- Ends the swing of a robot's turret by meeting a fixed pin, from either side. The turret must keep 350° of swing.
- It hangs under a flat flange, which is the datum. The flange is 530 mm across, with 24 through holes for M12 on a 500 mm circle and tapped holes above. A round housing 426 mm across fills the middle below it.
- Pin: 330 mm from the axis, in a buffer sleeve 35 mm across that reaches 40 mm below the datum. The cast post under it starts 50 mm below.
- The drive can push with 11,000 N m, which must leave no set.
- In a crash this piece has to yield before the post, which stands 120 kN at the pin.
- Customers may want the range shifted.
- 200 a year.

The piece has to be strong up to 33 kN and then bend, not snap or spare itself at the post's cost. I take 450 HB wear plate, cut to outline and milled.

A bar 22 mm wide and 40 mm high reaches out to 350 mm radius. The drive's peak gives 33,300 x 50.5 / 3,227 = 521 MPa beside the root fillet, under half the plate's yield of about 1,200 MPa. It folds at about 4,840 x 1,200 / 50.5 = 115 kN, just below the post's limit. Bar and sleeve together cost 5° at each end, which leaves 350°.

The foot is a 60° sector, 25 mm thick, from 218 to 270 mm radius, so it clears the housing by 5 mm. Four counterbored holes at the flange's own 15° pitch let it go under any four neighbouring screws, which shifts the range in 15° steps. The bar ends 10 mm above the post.

CAD program (OpenSCAD, mm):

```openscad
// Stop striker, built upside down: z = 0 is the face that meets the flange, z runs down from there, and the turret's axis is at x = y = 0.

$fn = 96;
eps = 0.01;

CLEAR_12 = 13.5;

function polar(r, angle) = [r * cos(angle), r * sin(angle)];

RING_SCREWS = [24, 500, 7.5];
STRIKER_R = [218, 270];
STRIKER_ANGLE = 30;
STRIKER_T = 25;
STRIKER_BAR = [350, 22, 40];  // bar: reach, width, height
STRIKER_FILLET = 9;
STRIKER_SCREWS = [for (a = [-22.5, -7.5, 7.5, 22.5]) polar(RING_SCREWS[1] / 2, a)];
STRIKER_HOLE = [[20, 10], [CLEAR_12, STRIKER_T]];  // diameter, depth

inner = STRIKER_R[0];
outer = STRIKER_R[1];
reach = STRIKER_BAR[0];
wide = STRIKER_BAR[1];
high = STRIKER_BAR[2];

module ring_sector() {
    difference() {
        intersection() {
            polygon([[0, 0], polar(400, -STRIKER_ANGLE), polar(400, STRIKER_ANGLE)]);
            circle(r = outer, $fn = 720);
        }
        circle(r = inner, $fn = 720);
    }
}

module striker_plan() {
    // inner corners, where the bar leaves the ring
    offset(r = -STRIKER_FILLET) offset(delta = STRIKER_FILLET)
        union() {
            // outer corners of the ring sector
            offset(r = STRIKER_FILLET) offset(delta = -STRIKER_FILLET)
                ring_sector();
            translate([outer - 6, -wide / 2])
                square([reach - outer + 6, wide]);
        }
}

// Steps (diameter, depth) sunk into a face; the last one goes through.
module bore(steps) {
    translate([0, 0, -steps[0][1]])
        cylinder(d = steps[0][0], h = steps[0][1] + eps);
    translate([0, 0, -steps[1][1] - eps])
        cylinder(d = steps[1][0], h = steps[1][1] + 2 * eps);
}

difference() {
    union() {
        linear_extrude(STRIKER_T) striker_plan();
        translate([outer - 6, -wide / 2, 0])
            cube([reach - outer + 6, wide, high]);
    }
    for (p = STRIKER_SCREWS)
        translate([p[0], p[1], STRIKER_T])
            bore(STRIKER_HOLE);
}
```
